Four of these carry a 2.4 kg bench appliance that is pressed down by hand at its front, so 200,000 are needed a year. Each is fitted by hand from below into a 9 mm hole in a steel sheet 0.76 mm thick, whose underside must stand 7.5 mm above the bench. The hole's centre is 11.5 mm from the housing's outer faces, and there is at least 5 mm of free height above the sheet. A front foot carries up to about 35 N, and it must neither slide on a smooth counter nor drop out when the appliance is lifted.

Grip on a smooth counter and fitting without a fastener both point to rubber, compression moulded in many cavities. A split middle plate forms the groove behind the barb.

The disc is 19 mm across, which keeps it 2 mm inside the housing's outer face. It stands on a ring about 10 to 15 mm in diameter; 35 N on roughly 100 mm² is 0.35 MPa, which rubber carries easily.

The stem fills the 9 mm hole. Above the sheet a barb stands out 0.6 mm all round, then tapers to 7 mm as a lead-in. The foot is hollow from below to just above the sheet, which leaves a stem wall of about 2 mm. The barb can therefore fold inward as it is pushed through, and it springs out again behind the sheet. The head ends 3.5 mm above the sheet, within the free height.

The model, in CadQuery:

```python
"""Foot."""

import cadquery as cq

FOOT_D = 19
FOOT_HOLE, FOOT_BARB, FOOT_HEAD = 9, 0.6, 3.5
COVER_T = 0.76
COVER_Z = 7.5
POST_Z = COVER_Z + COVER_T

stem = FOOT_HOLE / 2
foot = (
    cq.Workplane("XZ")  # hollow, with a barbed stem that is pushed through the cover
    .polyline([
        (stem + 0.5, 0), (FOOT_D / 2 - 0.5, 0), (FOOT_D / 2, COVER_Z), (stem, COVER_Z),
        (stem, POST_Z), (stem + FOOT_BARB, POST_Z), (stem + FOOT_BARB, POST_Z + 0.6),
        (stem - 1, POST_Z + FOOT_HEAD), (0, POST_Z + FOOT_HEAD), (0, POST_Z + 1),
        (stem - 2.2, POST_Z + 1), (stem - 2, COVER_Z - 3), (stem, COVER_Z - 4),
    ])
    .close()
    .revolve(360, (0, 0), (0, 1))
    .faces("<Z")
    .edges(cq.selectors.RadiusNthSelector(-1))
    .fillet(1.5)
)

result = foot
```
